The sonar head of a classroom robot car pans 90 degrees each way on a small servo hung shaft down, and this fixed piece holds the servo's horn still above the deck. Take the pan axis and the tops of four M3-tapped pillars as datum: the pillars stand 13.5 mm to each side, 19 mm ahead and 11 mm behind; the horn is a cross of 18 mm span with 4 mm arms and a 7.4 mm hub, its underside 2 mm up, with 1.1 mm pilot holes 6.5 mm from the axis and a centre screw whose 3.8 mm head is reached from below; the turning servo's boss comes down to 8.3 mm and sweeps a radius of 8.8, and its case stays above 12.5. A blocked head puts 0.18 N·m into the piece, of which 20,000 a year are needed.

With 20,000 a year and a recess, a ring and nine holes in one piece, moulding in ABS is the clear choice. Everything opens up or down, so the mould needs no slides.

The plate is 33 x 36 x 2.5 mm, just enough to seat screw heads over the four pillars. A cross-shaped recess, 0.5 mm deep and 0.2 mm wider than the horn, places the horn and helps to key it. Four small screws from below hold it down. If they took the whole stall torque alone, each would see 180 / (4 x 6.5) = 7 N. A 5.5 mm centre hole lets the servo's own screw and its head through.

A ring of 23 mm outside diameter and 1.5 mm wall rises to 10.6 mm. It stiffens the plate round the horn and encloses the hub and the end of the servo's boss. It clears the boss by 1.2 mm and ends 1.9 mm below the turning case.

The part in CadQuery (millimetres):

```python
"""Head base."""

import math
import cadquery as cq

DRAFT = 1
SLOPE = math.tan(math.radians(DRAFT))
M3_HOLE = 3.2
BASE_W, BASE_L, BASE_T, BASE_Y, BASE_CORNER_R = 33, 36, 2.5, -4, 2.5
BASE_SCREWS = [(s * 13.5, BASE_Y + k * 15) for s in (1, -1) for k in (1, -1)]
RING_D, RING_WALL, RING_TOP = 23, 1.5, 10.6
HORN_SPAN = 18
HORN_ARM_W = 4
HORN_SINK = 0.5
HORN_SCREW_R = 6.5
HORN_HUB_D = 7.4
HORN_Z = BASE_T - HORN_SINK


def rod(d, z0, z1, at=((0, 0),)):
    """Upright cylinders from z0 to z1."""
    return cq.Workplane("XY", origin=(0, 0, z0)).pushPoints(at).circle(d / 2).extrude(z1 - z0)


def polar(r, degrees):
    return r * math.cos(math.radians(degrees)), r * math.sin(math.radians(degrees))


def cross(span, width, z, height):
    arms = [
        cq.Workplane("XY", origin=(0, 0, z)).slot2D(span, width, angle).extrude(height)
        for angle in (0, 90)
    ]
    return arms[0].union(arms[1])


HORN_SCREWS = [polar(HORN_SCREW_R, 90 * k) for k in range(4)]

r, lean = RING_D / 2, (RING_TOP - BASE_T) * SLOPE
plate = cq.Sketch().rect(BASE_W, BASE_L).vertices().fillet(BASE_CORNER_R).reset()
base = (
    cq.Workplane("XY", origin=(0, BASE_Y, 0))
    .placeSketch(plate)
    .extrude(BASE_T, taper=DRAFT)
    .faces(">Z")
    .edges()
    .fillet(0.3)
)
ring = (
    cq.Workplane("XZ")
    .polyline([(r - RING_WALL - lean, BASE_T), (r + lean, BASE_T), (r, RING_TOP), (r - RING_WALL, RING_TOP)])
    .close()
    .revolve(360, (0, 0, 0), (0, 1, 0))
    .faces(">Z")
    .edges()
    .fillet(0.4)
)
base = base.union(ring).cut(rod(M3_HOLE, 0, BASE_T, BASE_SCREWS))
# cross recess that keys the horn, and holes for its screws
base = (
    base.cut(cross(HORN_SPAN + 0.2, HORN_ARM_W + 0.2, HORN_Z, HORN_SINK))
    .cut(rod(HORN_HUB_D + 0.2, HORN_Z, BASE_T))
    .cut(rod(5.5, 0, BASE_T))
    .cut(rod(1.6, 0, BASE_T, HORN_SCREWS))
)

result = base
```
